- Outer half of a toy puppy's right hind paw, which houses a driven wheel.
- Datum: centre of the round hub on the paw's mid plane; x forward, y up, z outward; mm. The floor is at y = -20.
- Inner half: meets it at z = 0.
- Wheel Ø32 x 8 on a Ø2.5 axle at (0, -4) that ends at z = 20.
- Gear on that axle: Ø15.7, z = 12.8 to 14.8, with a Ø6 hub that ends at z = 17.
- Three gear pins, Ø2 x 10, at (-9.3, 19.4), (-6.5, 10.3) and (1.9, 5.8), ending at z = 13.3, 15.6 and 17.9. Their gears end at z = 10.2, 12.5 and 14.8.
- Plate over the gears: z = 4.4 to 5.8, with holes at (-12.2, 29.9) and (14, 9).
- Motor, held in that plate: Ø12 with flats 10 apart, 15 long, at (-17.5, 22.5), its face at z = 4.4. Its pinion drives the first gear and ends at z = 7.9.
- Ankle: 14 thick, centred on z = 0, with a Ø5.15 hole at (6, 19).
- Claws: block 23 x 10.4 at (30.2, 3.6), pointing 32° down. An ear at each end, 8.2 high, stands out 1.1 and holds them behind the toe's wall; it lies 2.1 to 3.3 behind that point.
- Hub cap: recess Ø24.1 x 1.3, seated at z = 24.
- Wheel torque up to 0.035 N m; drops and kicks. 100,000 a year.

This half carries the gear train, because pins that all stand in one moulding keep their distances whatever the joint does. It is ABS with 2 mm walls and 1.5° of draft, pulled along z, so pin sockets, posts and axle bearing come straight from the mould.

Each pin is pressed 3 mm deep into a bore 0.03 mm under its size. The bosses round them end 0.15 mm above their gears and keep these from climbing. The axle runs in a 2.7 mm bore. Two bosses take the gear plate's screws.

A post of 4.8 mm passes right through the ankle's hole and takes a screw from the inner side, so a pull on the paw goes through the post. Two more bosses close the shell at toe and heel.

The sole is open 4.8 mm to this side, which leaves 0.8 mm beside the tyre. Round the hub the shell has a radius of 18.8, so it just clears the floor.

CAD program (CadQuery, mm):

```python
"""Rear paw outer right."""

import math
import cadquery as cq

REAR_HUB = (-59.5, 20)
WALL, DRAFT, RIB_DRAFT, PLAY = 2, 1.5, 0.6, 0.15
LIP_W, LIP_H = 0.92, 1.2  # lapped seams
BOSS_D, PILOT_D, WELL_D, WELL_WALL = 4.8, 1.8, 5, 1.2  # for 2.3 mm thread-forming screws
PAW_HALF, PAW_EDGE = 15.5, 3.5
BARREL_R = 18.8
CONE_R = 15.8
CONE_END = 24
HUB_SPIGOT_D = 24
REAR_PAW = [(23, 1.5, 5), (29, 11, 5), (15, 21, 5), (6.5, 44, -18), (-17.5, 38.5, 4.5), (-23, 26, 5), (-21.5, 21.5, 5), (-6, 3, 8)]
REAR_CLAWS = (30.2, 3.6, -32.3)  # where they leave the toe, and their slant
CLAW_W = 23
CLAW_H = 10.4
REAR_PAW_SCREWS = [(22.9, 8.2), (-19.8, 34)]
LINK_HALF = 7
TOE_CHEEK = [(23.5, 1.8, 2.6), (28.4, 10.4, 2.6), (17, 17, 1.6)]
ANKLE_LINK = [(6, 19, 4.6), (17, 31, 3), (6.5, 44, 5), (-6, 35, 3)]
REAR_WHEEL = (16, 8)
AXLE_D = 2.5
AXLE_L = 40
MODULE = 0.5
PINION = 10
PIN_D = 2
WHEEL_TEETH = (25, 28, 28, 30)
PAW_MOTOR_AT, PAW_IDLER = (-17.5, 22.5), (-6.5, 10.3)
PLATE_Z, PLATE_T, PLATE_SCREWS = 4.4, 1.4, [(-12.2, 29.9), (14, 9)]
PAW_PIN_L, PAW_PIN_Z, PIN_PRESS = 10, 3.3, 0.03  # the first pin begins at PAW_PIN_Z; each is shut in between two blind holes
GEAR_Z, GEAR_FACE, GEAR_STEP, GEAR_PLAY = 5.9, 2, 2.3, 0.15


def polar(r, angle, about=(0, 0)):
    return (about[0] + r * math.cos(math.radians(angle)), about[1] + r * math.sin(math.radians(angle)))


def heading(a, b):
    return math.degrees(math.atan2(b[1] - a[1], b[0] - a[0]))


def slope(angle):
    return math.tan(math.radians(angle))


def between(a, to_a, b, to_b):
    """The point so far from a and from b, to the left of the way from a to b."""
    span = math.dist(a, b)
    return polar(to_a, heading(a, b) + math.degrees(math.acos((to_a**2 + span**2 - to_b**2) / (2 * to_a * span))), a)


def outline(circles, inset=0, bottom=0):
    """A band that is laid anticlockwise round the circles."""
    pairs = list(zip(circles, [*circles[1:], circles[0]]))
    normals = [heading(a, b) - math.degrees(math.acos((a[2] - b[2]) / math.dist(a[:2], b[:2]))) for a, b in pairs]
    first = circles[0]
    band = cq.Workplane("XY", origin=(0, 0, bottom)).moveTo(*polar(first[2] - inset, normals[-1], first))
    for (a, b), before, after in zip(pairs, [normals[-1], *normals], normals):
        sweep = (after - before) % 360 - 360 * (a[2] < 0)
        middle, end = (polar(a[2] - inset, before + sweep * k, a) for k in (0.5, 1))
        band = band.threePointArc(middle, end).lineTo(*polar(b[2] - inset, after, b))
    return band.close()


def oblong(length, width, r, at=(0, 0)):
    return [(at[0] + i * (length / 2 - r), at[1] + j * (width / 2 - r), r) for i, j in ((1, -1), (1, 1), (-1, 1), (-1, -1))]


def box_corners(x0, x1, y0, y1):
    return [(x0, y0), (x1, y0), (x1, y1), (x0, y1)]


def slab(circles, top, edge=0, inset=0, bottom=0, draft=DRAFT):
    """A drafted body on an outline, its top edge rounded; with inset, the same body so far under its skin."""
    body = outline(circles, inset, bottom).extrude(top - inset - bottom, taper=draft)
    if edge - inset > 0.2:
        body = body.faces(">Z").edges().fillet(edge - inset)
    return body


def turned(points):
    """A body of revolution about z from its half section (r, z); a third number rounds that corner."""
    section = cq.Sketch().polygon([p[:2] for p in [*points, points[0]]])
    for p in points:
        if len(p) > 2 and p[2] > 0.2:
            section = section.reset().vertices(cq.selectors.NearestToPointSelector((p[0], p[1], 0))).fillet(p[2])
    return cq.Workplane("XZ").placeSketch(section.reset()).revolve(360, (0, 0), (0, 1))


def rod(at, d, z0, z1, draft=0):
    """Round, of diameter d at z0; draft widens it toward z1."""
    length = abs(z1 - z0)
    foot, way = cq.Vector(at[0], at[1], z0), cq.Vector(0, 0, math.copysign(1, z1 - z0))
    if draft:
        return cq.Workplane(obj=cq.Solid.makeCone(d / 2, d / 2 + length * slope(draft), length, foot, way))
    return cq.Workplane(obj=cq.Solid.makeCylinder(d / 2, length, foot, way))


def prism(points, z0, z1, draft=0):
    """On an anticlockwise polygon at z0; draft widens it toward z1."""
    grow, far = abs(z1 - z0) * slope(draft), []
    for a, b, c in zip([points[-1], *points], points, [*points[1:], points[0]]):
        turn = (heading(b, c) - heading(a, b) + 180) % 360 - 180
        far.append(polar(grow / math.cos(math.radians(turn / 2)), heading(a, b) - 90 + turn / 2, b))
    near, far = [cq.Vector(*p, z0) for p in points], [cq.Vector(*p, z1) for p in far]
    sides = [[near[k - 1], near[k], far[k], far[k - 1]] for k in range(len(near))]
    faces = [cq.Face.makeFromWires(cq.Wire.makePolygon(corners, close=True)) for corners in (near, far, *sides)]
    return cq.Workplane(obj=cq.Solid.makeSolid(cq.Shell.makeShell(faces)))


def rib(x0, x1, y0, y1, tip, root):
    return prism(box_corners(x0, x1, y0, y1), tip, root, RIB_DRAFT)


def notch(x0, x1, y0, y1, depth):
    """An opening from the seam into a half shell."""
    return prism(box_corners(x0, x1, y0, y1), depth, -2, RIB_DRAFT)


def boss(at, tip, root):
    return rod(at, BOSS_D, tip, root, RIB_DRAFT)


def pilot(at, mouth, floor):
    return rod(at, PILOT_D + 0.04, mouth, floor, -0.52)


def seam_wire(room, grow=0):
    """The outline of a half shell's room at the seam."""
    rim = room.faces("<Z").val().outerWire()
    edges = (rim.offset2D(grow)[0] if grow else rim).Edges()
    return cq.Wire.assembleEdges(
        [cq.Edge.makeSpline([edge.positionAt(k / 12) for k in range(13)]) if edge.geomType() == "OFFSET" else edge for edge in edges]
    )


def lip(room):
    """The inner half of the wall, standing over the seam."""
    return cq.Workplane(obj=cq.Solid.extrudeLinear(seam_wire(room, LIP_W), [seam_wire(room)], cq.Vector(0, 0, -LIP_H)))


def centres(teeth):
    return (teeth + PINION) * MODULE / 2


def link_slot(circles):
    return slab([(x, y, r + PLAY) for x, y, r in circles], LINK_HALF + PLAY, bottom=-2, draft=RIB_DRAFT)


REAR_AXLE = (0, REAR_WHEEL[0] - REAR_HUB[1])
PAW_PINS = [between(PAW_MOTOR_AT, centres(WHEEL_TEETH[0]), PAW_IDLER, centres(WHEEL_TEETH[1])), PAW_IDLER, between(PAW_IDLER, centres(WHEEL_TEETH[2]), REAR_AXLE, centres(WHEEL_TEETH[3]))]
PAW_PIN_FEET = [PAW_PIN_Z + k * GEAR_STEP for k in range(3)]


def paw_skin(inset=0):
    """Half a paw, about the centre of its hub cap: the shoe and the barrel round the wheel."""
    barrel = turned([(0, 0), (BARREL_R - inset, 0), (BARREL_R - 0.4 - inset, PAW_HALF - 1.8, 8), (CONE_R - inset * 0.75, CONE_END - inset, 1 - inset), (0, CONE_END - inset)])
    return (
        slab(REAR_PAW, PAW_HALF, PAW_EDGE, inset)
        .union(barrel.rotate((0, 0, 0), (0, 0, 1), -90))
        .union(slab(oblong(13, 9, 2.4, (-28, 29)), 5.8, 1.2, inset))  # heel tab
    )


def claw_place(body):
    x, y, slant = REAR_CLAWS
    return body.rotate((0, 0, 0), (0, 0, 1), slant).translate((x, y, 0))


def paw_openings():
    """Where the tyre, the claws and the link pass through a paw."""
    tyre = prism([(-22, -25), (18.6, -25), (18.6, -4.2), (15.5, -1.4), (-22, -2.6)], REAR_WHEEL[1] / 2 + 0.8, -2, RIB_DRAFT)
    claws = claw_place(notch(-WALL - 1.45, 6, -CLAW_H / 2 - 0.1, CLAW_H / 2 + 0.1, CLAW_W / 2 + 0.1))
    ankle = link_slot(ANKLE_LINK).union(prism([(-10.9, 33.1), (-3, 24.3), (0, 28), (-7, 35.8)], LINK_HALF + PLAY, -2, RIB_DRAFT))
    return tyre, claws, ankle


def paw_trim():
    """The raised details: a buckle on the heel and a cheek beside the claws."""
    buckle = [slab(oblong(13, 8, 1.8), PAW_HALF + 1.2, 0.7, bottom=PAW_HALF - 3, draft=3)]
    buckle += [slab([(x, -2.4, 0.8), (x, 2.4, 0.8)], PAW_HALF + 2.1, 0.5, bottom=PAW_HALF, draft=2) for x in (-3.6, -1.2)]
    return [
        *(body.rotate((0, 0, 0), (0, 0, 1), -25).translate((-15, 24, 0)) for body in buckle),
        slab(TOE_CHEEK, PAW_HALF + 1.4, 1, bottom=PAW_HALF - 3, draft=3),
    ]


def paw_half():
    room, link_at = paw_skin(WALL), ANKLE_LINK[0][:2]

    # Bearing of the axle, screw posts, the claws' backing, and the wheel drive's pin bosses
    posts = [rod(REAR_AXLE, 5.4, AXLE_L / 2 - 2.7, 25, RIB_DRAFT)]
    posts += [boss(at, 0, 20) for at in REAR_PAW_SCREWS]
    posts += [rod(link_at, BOSS_D + 2, LINK_HALF, 20, RIB_DRAFT)]
    posts += [claw_place(rib(-WALL - 5, -WALL - 1.5, -0.7, 0.7, CLAW_W / 2 - 1.3, 16))]
    posts += [rod(at, 4, GEAR_Z + GEAR_FACE + (k + 1) * GEAR_STEP + GEAR_PLAY, 25, RIB_DRAFT) for k, at in enumerate(PAW_PINS)]
    posts += [boss(at, PLATE_Z + PLATE_T, 20) for at in PLATE_SCREWS]
    hollow = room
    for post in posts:
        hollow = hollow.cut(post)

    paw = paw_skin()
    for detail in paw_trim():
        paw = paw.union(detail)
    spigot = cq.Workplane("XY", origin=(0, 0, CONE_END)).circle(HUB_SPIGOT_D / 2).circle(HUB_SPIGOT_D / 2 - 1.2).extrude(1.2)
    paw = paw.union(spigot).cut(hollow)

    # The lip spares the screw that stands in the wall
    ring = lip(room)
    for at in REAR_PAW_SCREWS[1:]:
        ring = ring.cut(rod(at, WELL_D + 2 * WELL_WALL + 1, -2, 2))
    paw = paw.union(ring)

    tyre, claws, slot = paw_openings()
    paw = (
        paw.cut(tyre)
        .cut(claws)
        .cut(slot.cut(rod(link_at, 8, LINK_HALF, 9)))
        .cut(claw_place(notch(-WALL - 1.45, -WALL, -CLAW_H / 2 + 1, CLAW_H / 2 - 1, CLAW_W / 2 + 1.2)))
        .cut(rod(REAR_AXLE, AXLE_D + 0.2, 16, AXLE_L / 2 + 0.2))
        .union(rod(link_at, BOSS_D, -LINK_HALF, LINK_HALF + 1, RIB_DRAFT))
    )

    holes = [pilot(at, 0, 13) for at in REAR_PAW_SCREWS]
    holes += [pilot(link_at, -LINK_HALF, 11)]
    holes += [rod(at, PIN_D - PIN_PRESS, foot + PAW_PIN_L, foot + PAW_PIN_L - 3) for at, foot in zip(PAW_PINS, PAW_PIN_FEET)]
    holes += [pilot(at, PLATE_Z + PLATE_T, 13) for at in PLATE_SCREWS]
    for hole in holes:
        paw = paw.cut(hole)
    return paw


result = paw_half()
```
